- The lower end of a sleeve round a turning screwdriver bit. It picks up a steel screw by its head, carries it down and spreads two sprung jaws on the way.
- Screw: M4, head 7 mm across and 2.6 high.
- A ring magnet, 7.2 x 5.2 x 4 mm, is glued inside and must hold the head square.
- Datum: the tip's mouth, z = 0. The sleeve's end face is at z = 10, 9.9 across, with an M8 x 0.75 thread 8 mm deep.
- The 5 mm bit passes through.
- Seen from above, the sleeve turns clockwise, and the jaws drag on the tip.
- It comes off at every bit change.
- 200 a year, dry room.

A steel tip would draw the magnet's field away from the screw. Austenitic stainless 303 doesn't, and it turns well.

One 7.3 mm bore, 8 mm deep, takes the magnet in its upper half. The lower 4 mm are the pocket for the head, which sits 1.4 mm inside the mouth and can hardly tilt. A 0.2 mm chamfer leads it in. The rest of the bore is 5.2, for the bit.

Outside, the tip grows from 8.2 at the mouth to 9.9 over 8 mm, about 6 degrees a side. The jaws so open gradually and pass onto the sleeve at its own diameter.

The thread is right-handed: the jaws' drag then tightens it. Behind the shoulder a 7 mm relief, 1.5 long, lets the tip seat fully. It leaves 0.9 mm of wall round the bit's bore.

It is turned and threaded first, then held by its thread for the taper and the pocket.

The part in FreeCAD (millimetres):

```python
"""Sleeve tip. Non-magnetic. It spreads the jaws, and carries the screw by its head, square against the ring magnet. The jaws' drag tightens its thread."""

import FreeCAD as App
import Part
from FreeCAD import Vector

UP = Vector(0, 0, 1)
SLEEVE_D = 9.9
SLEEVE_BORE = 7.3
BIT_BORE = 5.2
TIP_D, TIP_TAPER, TIP_L, TIP_POCKET, MAGNET_L = 8.2, 8, 10, 4, 4
TIP_THREAD = 8
TIP_GRIP = 6
TIP_RELIEF = (7, 1.5)


def turned(profile):
    """Revolves (radius, z) corners about z."""
    points = [Vector(x, 0, z) for x, z in profile]
    face = Part.Face(Part.makePolygon(points + points[:1]))
    return face.revolve(Vector(0, 0, 0), UP, 360)


r, crest, root, end = SLEEVE_D / 2, TIP_THREAD / 2, TIP_RELIEF[0] / 2, TIP_L + TIP_GRIP
tip = turned([(0, 0), (TIP_D / 2, 0), (r, TIP_TAPER), (r, TIP_L), (root, TIP_L), (root, TIP_L + TIP_RELIEF[1]), (crest, TIP_L + TIP_RELIEF[1]), (crest, end - 0.5), (crest - 0.5, end), (0, end)])
tip = tip.cut(Part.makeCylinder(SLEEVE_BORE / 2, TIP_POCKET + MAGNET_L))
cone_r = (SLEEVE_BORE + 0.4) / 2
tip = tip.cut(Part.makeCone(cone_r, 0, cone_r))
tip = tip.cut(Part.makeCylinder(BIT_BORE / 2, end))

result = tip.removeSplitter()
Part.show(result)
```
